A pump head that comes off by hand is driven by a motor. Their axes may lie a few tenths of a millimetre apart. We need the piece between the two shafts, 2,000 a year.

Sizes in mm, z forward from the case's front. The motor's steel coupler is 16 across and ends at z 2, with a cross slot 4 wide, 4 deep. The rotor's steel shaft, 10 across, begins at z 5 with a tang 4 thick, and can be turned by a screwdriver at its front end; the head leaves room 23.8 across to z 12.5. Between them is the bracket's nose: a chamber 21.3 across from z 2.5 to 5.2, then a bore, 17.6 at its narrowest, to z 8.5.

The piece must stay in the nose when the head is away, and the tang must find it blind. Small steps must come through, either way, up to 350 rpm; the motor stalls at 2.1 N m.

Two sliding fits at right angles take up an offset in any direction. At the rear a tongue, 3.95 mm thick, slides in the coupler's slot; at the front a pocket, 4.05 mm wide, slides on the tang. Each has only 0.05 mm of play, so small steps reach the rotor. I mould the piece in acetal, which slides on steel without grease.

The 12 mm pocket lets the tang move at least 0.7 mm each way. Its closed ends tie the flanks together, which the torque would otherwise prise apart. The tang bears on about 5 × 9.2 mm: at 2.1 N m the peak pressure is 6 × 2100 / (5 × 9.2²) = 30 MPa, about half of what acetal stands.

A 19.5 mm collar cannot pass the bracket's bore and keeps the insert in. The pocket's mouth is flared to catch the tang, once a screwdriver has turned the rotor's shaft into line: by 1.5 mm along both flanks and 0.6 mm at the ends. With the head away the insert can sink (17.6 − 16) / 2 = 0.8 mm along the coupler's slot. With only 0.6 mm along the flanks, the tang would then land about 0.2 mm outside the flare, or more if the axes lie apart or the insert tips. The 1.5 mm leaves 0.7 mm for these two, of which tipping takes about 0.3 mm, and 0.9 mm of wall to the cored slots. The flare is 1.5 mm deep as well: on a slope of 45° the tang's push lifts the insert at any friction below 0.4, and acetal on steel has 0.2 to 0.35. Two cored slots beside the pocket avoid sink marks.

The part in OpenSCAD (millimetres):

```openscad
// Coupler insert. Slides in the coupler's slot one way and on the rotor's tang the other, and so takes up the offset between motor and head.

$fn = 96;

DRAFT = 0.5;
RUNNING = 0.05;
TANG = 4;
COUPLER_D = 16;
COUPLER_SLOT = [TANG, 4];
INSERT_Z = [2.2, 4.6, 11.5];
INSERT_COLLAR = 19.5;
// the tang slides along its pocket, whose closed ends tie the two flanks together
TANG_POCKET = [12, TANG + RUNNING, 0.7];
FLARE = [0.6, 1.5, 1.5];  // at the pocket's ends, along its flanks, and its depth; catches the tang when the insert has sunk in the coupler's slot
RELIEF = [5, 1.6];      // slot in each flank, overall length and width
RELIEF_PITCH = 10.5;
RELIEF_FLOOR = 1;       // height of each slot's floor above the pocket's
EPS = 0.01;

start = INSERT_Z[0];
floor_z = INSERT_Z[1];
end = INSERT_Z[2];

// Radius of a boss or hole d across at the root, at a height above it.
function drafted(d, high) = d / 2 - high * tan(DRAFT);

module body() {
    rotate_extrude()
        polygon([
            [0, start],
            [INSERT_COLLAR / 2, start],
            [drafted(INSERT_COLLAR, floor_z - start), floor_z],
            [COUPLER_D / 2, floor_z],
            [drafted(COUPLER_D, end - floor_z), end],
            [0, end]
        ]);
}

module key() {
    translate([0, 0, start - COUPLER_SLOT[1]])
        linear_extrude(COUPLER_SLOT[1] + EPS)
            intersection() {
                circle(d = COUPLER_D);
                square([COUPLER_SLOT[0] - RUNNING, COUPLER_D + 1], center = true);
            }
}

// The pocket's outline, grown at its ends and along its flanks.
module pocket_outline(grow = [0, 0]) {
    r = TANG_POCKET[2] + min(grow);
    offset(r = r)
        square([TANG_POCKET[0] + 2 * (grow[0] - r), TANG_POCKET[1] + 2 * (grow[1] - r)], center = true);
}

module tang_pocket() {
    translate([0, 0, floor_z])
        linear_extrude(end - floor_z + EPS)
            pocket_outline();
    // its flared mouth finds the tang
    hull() {
        translate([0, 0, end - FLARE[2]])
            linear_extrude(EPS)
                pocket_outline();
        translate([0, 0, end])
            linear_extrude(EPS)
                pocket_outline([FLARE[0], FLARE[1]]);
    }
}

module relief() {
    deep = end - floor_z - RELIEF_FLOOR;
    hull()
        for (side = [-1, 1])
            translate([side * (RELIEF[0] - RELIEF[1]) / 2, 0, end - deep])
                cylinder(h = deep + EPS, r1 = drafted(RELIEF[1], deep), r2 = drafted(RELIEF[1], -EPS));
}

difference() {
    union() {
        body();
        key();
    }
    tang_pocket();
    for (side = [-1, 1])
        translate([0, side * RELIEF_PITCH / 2, 0])
            relief();
}
```
